Design the top skin of a drone's tailplane. It closes the structure over spar, ribs and leading-edge strip, and leaves room for two elevator halves.

Datum: middle of the trailing edge.
- Chord 275 mm, constant; span 1,212 mm between the tips. Symmetrical section, 10% thick.
- Each elevator starts 105.5 mm from the middle and runs to the tip, and needs a gap of 1.5 mm at its inner end. The fixed wooden spar ahead of it has its rear face 87.5 mm forward.
- Four M6 button-head screws hold the tailplane down, 36 mm each side of the middle, 155 and 245 mm forward. They are driven from above.
- Parachute webbing runs across the top.
- Air pressure to 3.2 kPa; rain and oily exhaust.
- 200 a year.

A constant section lets one straight tool make the whole width, so the tailplane needs no separate right and left skins. I form it from 1.5 mm polycarbonate, which thins to about 1.3 mm. It takes knocks well and stays light this far aft. A fuel-proof coat protects it from exhaust oil.

The elevators' openings are routed after forming. They run from 104 mm out past each tip and forward to the spar's rear face, so the skin is bonded over the full width of the spar. Inner corners have a 3.2 mm radius, so that a crack has no sharp place to start. A fixed tongue 208 mm wide remains in the middle.

Four 11 mm holes lie over the fixing screws. Each just passes a 10.5 mm M6 button head, and a pressed-in cap can close it afterwards.

CAD program (CadQuery, mm):

```python
"""Tail upper skin."""

import math
import cadquery as cq

SEAM = 0.08
HINGE_BACK = 4.5
TAIL_WELL = 11
TAIL_CHORD = 275
TAIL_HALF = 606
TAIL_THICK = 0.1  # thickness over chord
TAIL_SKIN = 1.3
ELEVATOR_ROOT = 104
ELEVATOR_Y = 83
TAIL_BOLT_X = 36
TAIL_BOLT_YS = (245, 155)


def sin(degrees):
    return math.sin(math.radians(degrees))


def cos(degrees):
    return math.cos(math.radians(degrees))


def steps(first, last, count):
    return [first + (last - first) * k / count for k in range(count + 1)]


def solve(rising, low, high):
    """Where a rising function is nought."""
    for _ in range(32):
        middle = (low + high) / 2
        low, high = (middle, high) if rising(middle) < 0 else (low, middle)
    return middle


def foil_point(turn, inset=0):
    """y and z of a NACA four-digit section, turn degrees (0 to 90) back from its nose, with the skin laid round it."""
    length, depth = TAIL_CHORD - 2 * TAIL_SKIN, TAIL_CHORD * TAIL_THICK - 2 * TAIL_SKIN

    def core(turn):
        u = 1 - cos(turn)
        half = 5 * depth * (0.2969 * u ** 0.5 - 0.126 * u - 0.3516 * u ** 2 + 0.2843 * u ** 3 - 0.1036 * u ** 4)
        return TAIL_SKIN + length * (1 - u), math.copysign(1, turn) * half

    (y, z), (y0, z0), (y1, z1) = core(turn), core(turn - 0.01), core(turn + 0.01)
    out = (TAIL_SKIN - inset) / math.hypot(y1 - y0, z1 - z0)
    return y + (z1 - z0) * out, z - (y1 - y0) * out


def foil_height(y):
    return foil_point(solve(lambda turn: y - foil_point(turn)[0], 0, 90))[1]


def on_foil(x, y):
    """A plane on the upper skin whose z points outward."""
    rise = foil_height(y + 0.5) - foil_height(y - 0.5)
    return cq.Plane(origin=(x, y, foil_height(y) + SEAM), xDir=(1, 0, 0), normal=(0, -rise, 1))


def skin_face(inset):
    """The outside or the inside of the upper skin, from the seam at its nose."""
    points = [(y, z + SEAM) for y, z in (foil_point(turn, inset) for turn in steps(0, 90, 20))]
    return [(points[0][0], SEAM), *points[1:]]


HINGE_SPAR_Y = ELEVATOR_Y + HINGE_BACK
TAIL_BOLTS = [(side * TAIL_BOLT_X, y) for y in TAIL_BOLT_YS for side in (1, -1)]

outer, inner = skin_face(0), skin_face(TAIL_SKIN)
round_off = (TAIL_SKIN * (1 - cos(45)), SEAM + TAIL_SKIN * sin(45))
rear, front = inner[:4:-1], inner[5::-1]

skin = (
    cq.Workplane("YZ", origin=(-TAIL_HALF, 0, 0))
    .spline(outer, parameters=list(range(len(outer))))
    .threePointArc(round_off, (0, SEAM))
    .lineTo(*inner[-1])
    .spline(rear, parameters=list(range(len(rear))))
    .spline(front, parameters=list(range(len(front))))
    .close()
    .extrude(2 * TAIL_HALF)
)

# elevator cutouts
cutout_x = (ELEVATOR_ROOT + TAIL_HALF + 20) / 2
cutouts = (
    cq.Workplane("XY")
    .pushPoints([(cutout_x, (HINGE_SPAR_Y - 20) / 2), (-cutout_x, (HINGE_SPAR_Y - 20) / 2)])
    .rect(TAIL_HALF + 20 - ELEVATOR_ROOT, HINGE_SPAR_Y + 20)
    .extrude(60, both=True)
    .edges("|Z")
    .fillet(3.2)
)
skin = skin.cut(cutouts)

# wells over the tail bolts, square to the skin
for x, y in TAIL_BOLTS:
    well = cq.Workplane(on_foil(x, y)).workplane(offset=1).circle(TAIL_WELL / 2).extrude(-4)
    skin = skin.cut(well)

result = skin
```
